The pilot's camera hangs under the nose of a spraying drone, and this bracket joins it to the flat underside of the frame, where two pilot holes for 3.5 mm screws lie 38 mm either side of the middle. The camera is 100 mm wide, 44 mm long and 36 mm high, weighs 126 g and has one M4 thread in each side, which must sit 38 mm below the frame; its aim should be adjustable by a few degrees, it has to survive a 10 g landing and daily hosing, and 2,000 are wanted a year.

Two holes above and one on each side describe a U, and a U is one strip with two bends. Laser-cut 5052-H32 sheet, 2 mm thick, bends well and resists spray, and 2,000 a year would not repay a mould for so simple a piece.

The strip is 18 mm wide. Its cheeks stand 100 mm apart inside, so the side screws pull them flat against the camera. Each cheek is 47 mm deep, with its 4.5 mm hole 38 mm below the frame and about 7 mm of metal beyond it.

One screw a side lets the camera tilt before it is tightened. The bends have a 2 mm inside radius, equal to the sheet's thickness.

A sideways 10 g landing puts 12.4 N on the screws, 36 mm below the base: 446 N mm on two 18 x 2 mm sections, about 19 MPa.

CAD program (CadQuery, mm):

```python
"""Camera bracket, drawn upside down: z = 0 is the face that lies against the frame, and +z points down from it."""

import cadquery as cq

CLEAR_M4 = 4.5
FRONT_FLOOR = 543
CAMERA_SCREWS = [(x, -248) for x in (-38, 38)]
CAMERA_SIZE = (100, 44, 36)
CAMERA_Z = 505
BRACKET_T = 2


def channel(half, height, t, r, width):
    """A strip along y, width across, with both ends bent up; its underside is at z = 0 and the ends' inner faces at +-half."""
    inside = (
        cq.Workplane("XY", origin=(0, 0, t))
        .box(width, 2 * half, height - t, centered=(True, True, False))
        .edges("|X and <Z")
        .fillet(r)
    )
    return (
        cq.Workplane("XY")
        .box(width, 2 * (half + t), height, centered=(True, True, False))
        .edges("|X and <Z")
        .fillet(r + t)
        .cut(inside)
    )


BRACKET_W, BRACKET_H, BRACKET_EYE = 18, FRONT_FLOOR - CAMERA_Z + 9, FRONT_FLOOR - CAMERA_Z

half = CAMERA_SIZE[0] / 2
screws = cq.Workplane("XY").pushPoints([(0, x) for x, _ in CAMERA_SCREWS]).circle(4 / 2).extrude(BRACKET_T)
eyes = cq.Workplane("XZ", origin=(0, 0, BRACKET_EYE)).circle(CLEAR_M4 / 2).extrude(half + 3, both=True)
bracket = channel(half, BRACKET_H, BRACKET_T, BRACKET_T, BRACKET_W).cut(screws).cut(eyes)

result = bracket
```
